Design the outer bone of a robot finger. Datum: its hinge axis, with z toward the fingertip and y positive toward the finger's back.

It turns on a 2.96 mm pin between two walls 9.2 mm apart, from 25 to 93 degrees of bend. The walls' rounded ends reach 3.8 mm past the hinge axis. Two flat links, 5.7 mm apart inside, pull it by another 2.96 mm pin at y -4.7, z 5.3. A torsion spring round the hinge, 6.5 mm across and 5.3 mm wide, presses an 8 mm leg against the back.

A stretched rubber tip, 11.6 mm wide and 19.4 mm long, starts at z 26.2 and must stay on. Under its palm side lies a film sensor, 6 x 15 x 0.3 mm, whose lead runs back past the hinge; its plug is 2.8 x 1.4 mm.

With 1 kg on the pad, at z 37, the links pull 66 N and the hinge carries 64 N. 400 a year, indoors.

A lead duct, a spring chamber and a core for rubber in one small piece rule out simple milling, and 400 a year don't pay for a mould. I sinter it in PA12 and ream both pivot bores in one jig, which fixes their spacing.

The hinge end is 8.8 mm wide, 0.2 mm clear of each wall. A 5.6 mm chamber for the spring leaves 1.6 mm on each side. The pin's lead-in takes 0.3 mm off one of them, which carries half the load: 32/(3 x 1.3) = 8.2 MPa. The link pin has a solid lug 5.5 mm wide with the same lead-in, at 66/(3 x 5.2) = 4.2 MPa. Chamber and duct keep to the back, so this lug stands on a full web.

The duct is 3.4 x 2 mm and passes the plug.

The core for the rubber has a 6.8 mm waist below an 8 mm shoulder, which holds the stretched tip. Its front is a flat that leans back 11 degrees, following the pad, so the film lies flat behind the rubber.

The part in CadQuery (millimetres):

```python
"""Outer segment, drawn in place on the open finger.

The origin is the finger's knuckle axis. The hinge lies at y -10.5, z 40, and from there
the segment leans 40 degrees toward the palm (-y). OUTER gives the hinge's own axes, with z toward the fingertip.
"""

import math
import cadquery as cq

NYLON_PLAY = 0.2
LEAD_IN = 0.3
PIN_D = 3
HINGE = (-10.5, 40)
LINK_PIN = (-17.5, 41)
LUG_HALF = 2.75
EAR_HALF = 4.6
OUTER_LEAN, CAP_AT = 40, 26.2
OUTER_ROWS = [(-2, 6.6, -6.5, 4.3, 3.2, 3), (12, 6.6, -6, 4.9, 3.4, 3.6), (25.2, 6.2, -5.1, 5, 3.8, 4)]
SENSOR_AT = (-0.8, 9.2)
SENSOR_LEAN = 11
TANG_END = 17
TANG_BACK = 2.8
LEAD_W, DUCT_W, DUCT_H = 1.5, 3.4, 2  # grooves take the 1.2 x 0.6 twin lead, closed ducts its 2.8 x 1.4 plug
COIL_WIRE, COIL_R, COIL_LEG = 0.65, 2.9, 8  # a torsion spring
SPRING_SLOT = 2.8
OUTER = cq.Location((0, *HINGE), (1, 0, 0), OUTER_LEAN)
CAP = OUTER * cq.Location((0, 0, CAP_AT))
LEAN = math.radians(OUTER_LEAN)
OUTER_SIDE = cq.Plane(origin=(0, *HINGE), xDir=(0, math.cos(LEAN), math.sin(LEAN)), normal=(1, 0, 0))


def polar(centre, r, angle):
    return (centre[0] + r * math.cos(math.radians(angle)), centre[1] + r * math.sin(math.radians(angle)))


def lever(p, rp, q, rq, plane="YZ"):
    """Two eyes and the tangents between them."""
    angle = math.degrees(math.atan2(q[1] - p[1], q[0] - p[0]))
    turn = math.degrees(math.acos((rp - rq) / math.dist(p, q)))
    return (
        cq.Workplane(plane)
        .moveTo(*polar(p, rp, angle + turn))
        .threePointArc(polar(p, -rp, angle), polar(p, rp, angle - turn))
        .lineTo(*polar(q, rq, angle - turn))
        .threePointArc(polar(q, rq, angle), polar(q, rq, angle + turn))
        .close()
    )


def pivot_hole(centre, d, mouth):
    """A bore right across a piece, chamfered at x = mouth, where its pin goes in."""
    chamfer = cq.Solid.makeCone(
        d / 2 + LEAD_IN + 0.05, d / 2 - 0.05, LEAD_IN + 0.1,
        cq.Vector(mouth + 0.05, *centre), cq.Vector(-1, 0, 0),
    )
    return cq.Workplane("YZ").moveTo(*centre).circle(d / 2).extrude(15, both=True).union(chamfer)


def even(rows, count):
    """Rows at even steps, on curves that pass through the given ones and never overshoot them."""
    steps = [math.hypot(b[0] - a[0], max(abs(v - u) for u, v in zip(a[1:4], b[1:4]))) for a, b in zip(rows, rows[1:])]
    rates = [[(v - u) / h for u, v in zip(a, b)] for a, b, h in zip(rows, rows[1:], steps)]
    slopes = [rates[0], *([2 * p * q / (p + q) if p * q > 0 else 0 for p, q in zip(a, b)] for a, b in zip(rates, rates[1:])), rates[-1]]
    out = []
    for i in range(count):
        s, k = i * sum(steps) / (count - 1), 0
        while k < len(steps) - 1 and s > steps[k]:
            s, k = s - steps[k], k + 1
        t, h = s / steps[k], steps[k]
        out.append([(1 + 2 * t) * (1 - t) ** 2 * a + t * (1 - t) ** 2 * h * p + t * t * (3 - 2 * t) * b + t * t * (t - 1) * h * q
                    for a, b, p, q in zip(rows[k], rows[k + 1], slopes[k], slopes[k + 1])])
    return out


def boxy(z, half, front, back, rf, rb):
    """A section with flat sides and rounded corners."""
    corners = [((half - rb, back - rb), rb), ((rb - half, back - rb), rb), ((rf - half, front + rf), rf), ((half - rf, front + rf), rf)]
    arcs = [[cq.Vector(*polar(c, r, 90 * k + a), z) for a in (0, 45, 90)] for k, (c, r) in enumerate(corners)]
    edges = []
    for k in range(4):
        edges.append(cq.Edge.makeThreePointArc(*arcs[k]))
        edges.append(cq.Edge.makeLine(arcs[k][2], arcs[(k + 1) % 4][0]))
    return cq.Wire.assembleEdges(edges)


def tang():
    """The core under the rubber tip, with a waist that keeps the tip on."""
    film = (
        cq.Workplane("XY")
        .box(10, 6, 24)
        .translate((0, -3, 0))
        .rotate((0, 0, 0), (1, 0, 0), -SENSOR_LEAN)
        .translate((0, *SENSOR_AT))
    )
    return (
        cq.Workplane("XZ", origin=(0, TANG_BACK, 0))
        .polyline([(-3.4, -2), (3.4, -2), (3.4, 3), (4, 3.6), (3.2, TANG_END), (-3.2, TANG_END), (-4, 3.6), (-3.4, 3)])
        .close()
        .extrude(TANG_BACK + 4)
        .edges("|Y").edges(">Z").fillet(2.6)
        .cut(film)
    )


skin = cq.Workplane(obj=cq.Solid.makeLoft([boxy(*r) for r in even(OUTER_ROWS, 6)]))
skin = skin.faces(">Z").edges().fillet(0.5)

heel = (
    cq.Workplane("YZ")
    .polyline([(2, 44.1), (-13, 44.1), (-18.2, 43.9), (-29, 50.5), (-29, 28), (2, 28)])
    .close()
    .extrude(9, both=True)
)
segment = (
    cq.Workplane(obj=skin.val().moved(OUTER))
    .cut(heel)
    .union(cq.Workplane("YZ").moveTo(-14.5, 43.5).rect(7, 5).extrude(LUG_HALF, both=True))
    .union(lever(HINGE, 3.3, (-12, 45.5), 2.8).extrude(EAR_HALF - NYLON_PLAY, both=True))
    .union(lever(LINK_PIN, 3, HINGE, 2.9).extrude(LUG_HALF, both=True))
)

# blends the lug into the heel
blend = (
    cq.Workplane("YZ")
    .moveTo(-18.9, 44.15)
    .rect(1.8, 2.7)
    .extrude(LUG_HALF, both=True)
    .cut(cq.Workplane("YZ").moveTo(-20.05, 43.95).circle(0.9).extrude(LUG_HALF + 1, both=True))
)
segment = segment.union(blend)

# neck in the groove
neck = cq.Workplane("XY").rect(10, 7.8).extrude(-1.5).edges("|Z").fillet(3.2)
segment = segment.union(neck.val().moved(CAP)).union(tang().val().moved(CAP))

# The spring's room and the duct keep to the back, so that the link's lug stands on a full web
back = COIL_R + COIL_WIRE / 2
rear = [(back, COIL_LEG), (-0.4, CAP_AT), (-1.7, CAP_AT + 2.2)]  # it comes out at the film's tail
segment = (
    segment
    .cut(lever((0, 0), back + 0.3, (0, -6), back + 0.3, OUTER_SIDE).extrude(SPRING_SLOT, both=True))
    .cut(
        cq.Workplane(OUTER_SIDE)
        .moveTo(back - DUCT_H / 2, (COIL_LEG + 1) / 2)
        .rect(DUCT_H, COIL_LEG + 1)
        .extrude(SPRING_SLOT, both=True)
    )
    .cut(
        cq.Workplane(OUTER_SIDE)
        .polyline([*rear, *[(y - DUCT_H, z) for y, z in rear[::-1]]])
        .close()
        .extrude(DUCT_W / 2, both=True)
    )
    # the lead passes before the coil
    .cut(lever((0, 0), back + 1.1, (2, 9), 0.8, OUTER_SIDE).extrude(LEAD_W / 2, both=True))
    .cut(cq.Workplane(OUTER_SIDE).moveTo(-4.6, 0).circle(1.8).extrude(LEAD_W / 2, both=True))
    .cut(pivot_hole(HINGE, PIN_D, EAR_HALF - NYLON_PLAY))
    .cut(pivot_hole(LINK_PIN, PIN_D, LUG_HALF))
)

result = segment
```
